A 3.7 kg underwater vehicle for schools stands on two of these, 300 a year, on pool tiles, concrete and sand, and they also carry the steel that trims it. The datum is the hull's flat underside, midway between two M4 inserts 72 mm apart; the flat ends 8 mm outboard of them, and fittings nearby hang 14 mm below it. Against the inner side goes a ballast bar of 84 x 20 x 8 mm with M4 threads 74 mm apart, centred 24 mm forward of the datum, and against the outer side up to six plates of 84 x 18 mm on the same screws; staff must be able to shift the lot 10 mm fore or aft to level the vehicle, without taking anything off.

Acetal slides and wears well and hardly takes up water. I saw the skid from flat bar, 140 mm long, 25 mm high and 15 mm wide, with ends bevelled by 10°. At that height the hanging fittings clear the ground by 11 mm.

To level the vehicle, the two hull screws run in slots 5 mm wide with 20 mm between end centres, which gives the 10 mm each way. Wider slots from below, 9.5 mm, sink the heads and washers and leave a web of 8 mm to clamp.

The cross holes for ballast and plates lie 61 mm forward and 13 mm aft of the middle. They miss the slots by 6 mm or more. At 11 mm above the ground they keep the 20 mm bar 1 mm off it. The holes go right through, so one piece serves both sides.

CAD program (build123d, mm):

```python
"""Keel. A skid that carries the ballast. Its slots let it slide fore and aft to trim the vehicle.
Drawn standing on the ground at z = 0, so the hull's underside is at z = 25; the bow points to -x."""

import math
from build123d import *

KEEL_H = 25
CLEAR4 = 4.5
KEEL_L = 140
KEEL_W = 15
KEEL_NOSE = 10
KEEL_SCREW_X = 36
KEEL_TRIM = 20
KEEL_WEB = 8
KEEL_SLOT = 5
KEEL_HEAD_SLOT = 9.5
PLATE_SCREW_X = 37
PLATE_Z = 11
BALLAST_X = -24
BOTH = (1, -1)


def facing(at, out):
    """A place on a face: its z points out of the face, its x is level."""
    return Location(Plane(at, x_dir=(-out[1], out[0], 0) if out[0] or out[1] else (1, 0, 0), z_dir=out))


KEEL_HOLES = [facing((BALLAST_X + s * PLATE_SCREW_X, KEEL_W / 2, PLATE_Z), (0, 1, 0)) for s in BOTH]

nose = KEEL_H * math.tan(math.radians(KEEL_NOSE))
with BuildPart() as keel:
    with BuildSketch(Plane.XZ):
        Polygon((nose - KEEL_L / 2, 0), (KEEL_L / 2 - nose, 0), (KEEL_L / 2, KEEL_H), (-KEEL_L / 2, KEEL_H), align=None)
    extrude(amount=KEEL_W / 2, both=True)
    for width, depth in ((KEEL_SLOT, KEEL_H), (KEEL_HEAD_SLOT, KEEL_H - KEEL_WEB)):
        with BuildSketch():
            with GridLocations(2 * KEEL_SCREW_X, 0, 2, 1):
                SlotCenterToCenter(KEEL_TRIM, width)
        extrude(amount=depth, mode=Mode.SUBTRACT)
    with Locations(*KEEL_HOLES):
        Hole(CLEAR4 / 2, KEEL_W)

result = keel.part
```
